At up to 9,200 rpm, a small motor drives the first gear of a toy's gearbox through this pinion. The motor's 2 mm shaft has a fine knurl and stands 9.5 mm out of its front face, which is the datum. The mating gear has 30 teeth of module 0.5, a 20 degree pressure angle and a profile shift of -0.4; it runs 10 mm from the shaft's line, and its 1.5 mm wide teeth begin 2.2 mm from the datum. The ratio is 3:1 and the torque at most 1.6 mN m, with frequent reversals. The housing's floor ends at 1.9 mm and its cover begins at 12.6 mm. Light grease, indoor temperatures, low noise wanted. 200,000 a year.

A 3:1 ratio on 30 teeth means 10 teeth, and plain 10-tooth profiles are undercut at the root. A profile shift of +0.4 all but avoids that, matches the mating gear and leaves the centre distance at 10 mm. The tip circle is 6.3 mm.

The load is small: 1.6 mN m at 2.5 mm is 0.64 N on a tooth. Grip on the shaft matters more. The bore is 1.97 mm, an interference of 0.03 mm into which the knurl beds, with 1.09 mm of wall under the teeth.

The pinion begins 2.2 mm from the motor and is 8.3 mm long, far more than the teeth need, to take in 7.3 mm of shaft; past the bore's 0.3 mm lead-in, about 7 mm of that is press fit. Its outer end is closed by 1 mm. That end stops on the shaft's tip, which sets the depth at assembly, and takes the mould's gate in its middle, so no weld line runs along the stretched bore.

Acetal runs quietly and wears little with light grease.

CAD program (OpenSCAD, mm):

```openscad
/*
Motor pinion. Its closed end stops on the shaft's, and takes the gate, so that no weld line runs along the bore.

z = 0 is its open end, 2.2 from the motor's front face, and z points away from the motor.
FIRST_LAYER and MOTOR_FRONT count from the middle of the toy.
*/

$fn = 96;
eps = 0.01;

MODULE = 0.5;
SHIFT = 0.4;
BACKLASH = 0.1;
PINION_TEETH = 10;
FIRST_LAYER = 15.3;
MOTOR_FRONT = 13.1;
MOTOR_SHAFT = [2, 9.5];
PRESS = 0.03;  // 1.5 % of the shaft, in acetal; the shaft's fine straight knurl beds into it, and the bore is drawn plain

function polar(radius, angle) = radius * [cos(angle), sin(angle)];

// Points of the arc from a through b to c.
function arc(a, b, c, steps = 12) =
    let (
        u = b - a,
        v = c - a,
        centre = a + [v.y * (u * u) - u.y * (v * v), u.x * (v * v) - v.x * (u * u)] / (2 * cross(u, v)),
        p = a - centre,
        q = c - centre,
        sweep = atan2(cross(p, q), p * q)
    )
    [for (i = [0:steps])
        let (t = sweep * i / steps)
        centre + [p.x * cos(t) - p.y * sin(t), p.x * sin(t) + p.y * cos(t)]];

// The chamfer at the lower mouth of a bore.
module lead_in(diameter, height = 0.3) {
    translate([0, 0, -eps])
        cylinder(r1 = diameter / 2 + height + eps, r2 = diameter / 2 - 0.1, h = height + 0.1 + eps);
}

// Involute teeth at 20 degrees, one of them on x; pinions are shifted out.
module gear_outline(teeth, shift = SHIFT, addendum = 0.9) {
    pitch = MODULE * teeth / 2;
    pressure = 20;
    base = pitch * cos(pressure);
    tip = pitch + MODULE * (addendum + shift);
    root = pitch - MODULE * (1.25 - shift);
    thick = MODULE * (PI / 2 + 2 * shift * tan(pressure)) - BACKLASH / 2;

    function half(radius) =
        let (angle = acos(min(base / radius, 1)))
        (thick / (2 * pitch) + tan(pressure) - tan(angle)) * 180 / PI - pressure + angle;

    start = max(base, root);
    radii = [start, start + 0.4 * (tip - start), tip];
    step = 360 / teeth;

    polygon([
        for (k = [0:teeth - 1])
            let (
                turn = k * step,
                rise = [for (r = radii) polar(r, turn - half(r))],
                fall = [for (r = radii) polar(r, turn + half(r))],
                gap = [
                    polar(root, turn + half(start) + 0.03 * step),
                    polar(root, turn + step - half(start) - 0.03 * step)
                ]
            )
            each concat(arc(rise[0], rise[1], rise[2]), arc(fall[2], fall[1], fall[0]), gap)
    ]);
}

depth = MOTOR_FRONT + MOTOR_SHAFT[1] - FIRST_LAYER;

difference() {
    linear_extrude(depth + 1)
        gear_outline(PINION_TEETH);
    translate([0, 0, -eps])
        cylinder(d = MOTOR_SHAFT[0] - PRESS, h = depth + eps);
    lead_in(MOTOR_SHAFT[0] - PRESS);
}
```
